- Closes the controller of a school robot; pupils plug leads in from above. Datum: the middle of the tray under it, x forward, y across.
- Tray: lips 5 mm high leave 110.6 x 124.6 mm.
- Base: a plate of 105.9 x 119.9 mm, 1.5 mm thick, lies on the tray inside the cover's skirt and carries the board. Its gate leaves a mark in the middle of the front edge.
- Board: top at 5.8 mm, 105 x 119.6 mm, to be clamped from above. M3 screws, 16 mm long, run down at x = ±44, y = ±56 into threads in the tray from 2 to 6 mm below its top. Four tapping screws come from below at x = -15.5 and 20.5, y = ±55.
- Sockets at y = -45: four for motors from x = -24.5, 18 mm apart; their plugs stand up to 20 mm and have a latch reaching 5.2 mm outward. Supply at (-43.5, -42). Encoders at (-16.5, -42.5) and (1.5, -42.5).
- Places for five servo pin rows at x = 45.5, y = 2 to 42.
- Processor module round (-14.5, 18), its top at 21.6 mm, with a rearward USB socket.
- Volume: 3,000 a year.

Only the processor is tall, so the cover has two levels. A crown 26.5 mm high covers the module, and a ledge at 13.5 mm carries the ports. The motor plugs stand about 6 mm above the ledge, where fingers can grip them.

It is moulded in ABS with 1.8 mm walls, 110 x 124 mm outside. The ports open upward and come from the cavity; only the USB window, 13 x 7 mm in the crown's rear wall, needs a slide. The supply, motor and encoder openings have shrouds down to 9.5 mm that guide the plugs. Each 10 x 10 mm motor opening has a 5 x 2 mm notch, because the latch reaches past its edge. The servo openings lie in a raised strip.

At the corners the top drops to 9.2 mm, so 16 mm screws reach right through the tray's threads and their heads lie below the ledge. Bosses at all eight screws press on the board. The skirt stops 0.3 mm above the tray, so the clamping force goes through the board and not the skirt.

The model, in CadQuery:

```python
"""Controller cover; z = 0 is the skirt's lower edge, 0.3 mm above the tray's top."""

import math

import cadquery as cq

DRAFT = 1
M3_CLEAR = 3.3
LEAD_IN = 0.4
RAIL_Y = 56
PCB_T = 1.6
CASE, CASE_R, CASE_WALL, LEDGE, CROWN_TOP = (110, 124), 3, 1.8, 13.5, 26.5
CROWN_X, CROWN_Y, BAY_X, BAY_Y = (-40, 41), 34, -51, -8
RECESS, RECESS_FLOOR, CASE_HOLE_X = (17, 11.5), 9.2, 44
STEP_BLEND = 0.6
INSIDE_BLEND = CASE_WALL / 2  # at the crown's foot; and where the walls meet inside
GATE_RELIEF_W = 12
GATE_RELIEF_DEEP = 0.6
GATE_RELIEF_H = 2.2
SKIRT_GAP = 0.3  # the skirt clears the tray, so that the screws clamp the board between the bosses
SUPPLY_PORT, SUPPLY_OPENING = (-43.5, -42), (11, 12)
MOTOR_PORTS, MOTOR_OPENING, LATCH_OPENING = [(-24.5 + 18 * k, -45) for k in range(4)], (10, 10), (5, 2)
ENCODER_PORTS, ENCODER_OPENING = [(x + 8, -42.5) for x, _ in MOTOR_PORTS[:2]], (6.2, 11.5)
SERVO_PORTS, SERVO_OPENING, SERVO_STRIP = [(45.5, 2 + 10 * k) for k in range(5)], (3.2, 8.2), (6, 53, 2)
BOARD_AT = 4.2
SHROUD_T = 1.5
SHROUD_DOWN = 9.5
BASE_SCREWS = [(x, j * 55) for j in (-1, 1) for x in (-15.5, 20.5)]  # they close the case from below
TAPPING_D = 2.2
TAPPING_PILOT = 1.7
MODULE_AT = (-14.5, 18)
MODULE_RISE = 11
USB_WINDOW = (13, 7)
BOARD_TOP = BOARD_AT + PCB_T
USB_Z = BOARD_TOP + MODULE_RISE + PCB_T + 1.6
CASE_HOLES = [(i * CASE_HOLE_X, j * RAIL_Y) for j in (-1, 1) for i in (-1, 1)]


def rounded(length, width, radius):
    return cq.Sketch().rect(length, width).vertices().fillet(radius)


def flared(places, size, start, end, radius=0):
    """Rectangles of the given size at z = start, widening by the draft angle up to z = end."""
    grown = (end - start) * math.tan(math.radians(DRAFT))
    sketch = cq.Sketch().push(places).rect(size[0] + 2 * grown, size[1] + 2 * grown)
    if radius:
        sketch = sketch.reset().vertices().fillet(radius + grown)
    return cq.Workplane("XY", origin=(0, 0, end)).placeSketch(sketch).extrude(start - end, taper=DRAFT)


def cones(places, z, r1, r2, height):
    cone = cq.Solid.makeCone(r1, r2, height)
    return cq.Workplane("XY", origin=(0, 0, z)).pushPoints(places).eachpoint(lambda loc: cone.moved(loc))


def case_body(inset):
    """The controller's outer form, or with an inset the room in it."""
    (length, width), x0, x1 = CASE, CROWN_X[0] + inset, CROWN_X[1] - inset
    corners = [(i * length / 2, j * width / 2) for i in (-1, 1) for j in (-1, 1)]
    recess = (2 * (RECESS[0] + inset), 2 * (RECESS[1] + inset))
    y, bay_x, bay_y = CROWN_Y - inset, BAY_X + inset, BAY_Y - inset
    crown = (
        cq.Sketch()
        .polygon([(bay_x, -y), (x1, -y), (x1, y), (x0, y), (x0, bay_y), (bay_x, bay_y), (bay_x, -y)])
        .vertices("<X or >X or >Y")
        .fillet(CASE_R - inset)
        .reset()
        .vertices(cq.selectors.NearestToPointSelector((x0, bay_y, 0)))
        .fillet(CASE_R + inset)
    )
    body = (
        cq.Workplane("XY")
        .placeSketch(rounded(length - 2 * inset, width - 2 * inset, CASE_R - inset))
        .extrude(LEDGE - inset, taper=DRAFT)
        .cut(flared(corners, recess, RECESS_FLOOR - inset, LEDGE, 2 + inset))
        .union(
            cq.Workplane("XY", origin=(0, 0, LEDGE - inset))
            .placeSketch(crown)
            .extrude(CROWN_TOP - LEDGE, taper=DRAFT)
        )
    )

    def ledge():
        return body.faces("|Z").faces(">Z[-2]").val()

    def rim(edge):
        return abs(edge.Center().x) > length / 2 - CASE_R or abs(edge.Center().y) > width / 2 - CASE_R

    def step_rims():
        return [edge for edge in body.faces("|Z").faces(">Z[1]").edges().vals() if rim(edge)]

    body = body.newObject(ledge().innerWires()[0].Edges()).fillet(INSIDE_BLEND + inset)
    if inset:
        roof = body.faces(">Z").edges().vals()
        risers = [
            edge
            for edge in body.edges().vals()
            if RECESS_FLOOR - inset + 1 < edge.Center().z < LEDGE - inset - 1 and rim(edge)
        ]
        body = body.newObject([*roof, *ledge().outerWire().Edges(), *step_rims(), *risers]).fillet(INSIDE_BLEND)
    else:
        body = body.faces(">Z").edges().fillet(1)
        body = body.newObject(ledge().outerWire().Edges()).fillet(STEP_BLEND)
        body = body.newObject(step_rims()).fillet(STEP_BLEND)
    return body


def case_room():
    """The room in the cover; a relief in the front skirt clears the base's gate mark."""
    relief = (
        cq.Workplane("XY", origin=(CASE[0] / 2 - CASE_WALL, 0, 0))
        .placeSketch(rounded(2 * GATE_RELIEF_DEEP, GATE_RELIEF_W, 0.5))
        .extrude(GATE_RELIEF_H, taper=DRAFT)
    )
    return case_body(CASE_WALL).union(relief)


def usb_window(depth):
    return (
        cq.Workplane("YZ", origin=(CROWN_X[0] + CASE_WALL + 0.5, MODULE_AT[1], USB_Z - SKIRT_GAP))
        .placeSketch(rounded(*USB_WINDOW, 2))
        .extrude(-depth)
    )


# each latch opening reaches into its motor port
latches = [(x, y - MOTOR_OPENING[1] / 2) for x, y in MOTOR_PORTS]
port_openings = [
    ([SUPPLY_PORT], SUPPLY_OPENING),
    (MOTOR_PORTS, MOTOR_OPENING),
    (latches, (LATCH_OPENING[0], 2 * LATCH_OPENING[1])),
    (ENCODER_PORTS, ENCODER_OPENING),
]

strip_x, strip_y = SERVO_PORTS[0][0], SERVO_PORTS[2][1] - 0.5
strip = (
    cq.Workplane("XY", origin=(strip_x, strip_y, LEDGE))
    .placeSketch(rounded(*SERVO_STRIP[:2], 0.6))
    .extrude(SERVO_STRIP[2], taper=DRAFT)
)
cover = case_body(0).union(strip).cut(case_room())

for places, (length, width) in port_openings:
    shrouds = (
        cq.Workplane("XY", origin=(0, 0, SHROUD_DOWN))
        .pushPoints(places)
        .rect(length + 2 * SHROUD_T, width + 2 * SHROUD_T)
        .extrude(LEDGE - CASE_WALL - SHROUD_DOWN + 0.5)
    )
    cover = cover.union(shrouds)
for places, opening in port_openings:
    cover = cover.cut(flared(places, opening, SHROUD_DOWN, LEDGE))
cover = cover.cut(flared(SERVO_PORTS, SERVO_OPENING, LEDGE - CASE_WALL, LEDGE + SERVO_STRIP[2]))

# bosses that clamp the board
boss_z = BOARD_TOP - SKIRT_GAP
cover = cover.union(cones(CASE_HOLES, boss_z, 3, 3.1, RECESS_FLOOR - CASE_WALL - boss_z))
cover = cover.cut(cq.Workplane("XY").pushPoints(CASE_HOLES).circle(M3_CLEAR / 2).extrude(CROWN_TOP))

# bosses for the base's screws
boss_l = LEDGE - CASE_WALL - boss_z
pilots = (
    cq.Workplane("XY", origin=(0, 0, boss_z))
    .pushPoints(BASE_SCREWS)
    .circle(TAPPING_PILOT / 2)
    .extrude(boss_l + 0.4)
)
cover = (
    cover.union(cones(BASE_SCREWS, boss_z, TAPPING_D, TAPPING_D + 0.1, boss_l))
    .cut(pilots)
    .cut(cones(BASE_SCREWS, boss_z, TAPPING_PILOT / 2 + LEAD_IN, TAPPING_PILOT / 2, LEAD_IN))
    .cut(usb_window(CASE_WALL + 1))
)

result = cover
```
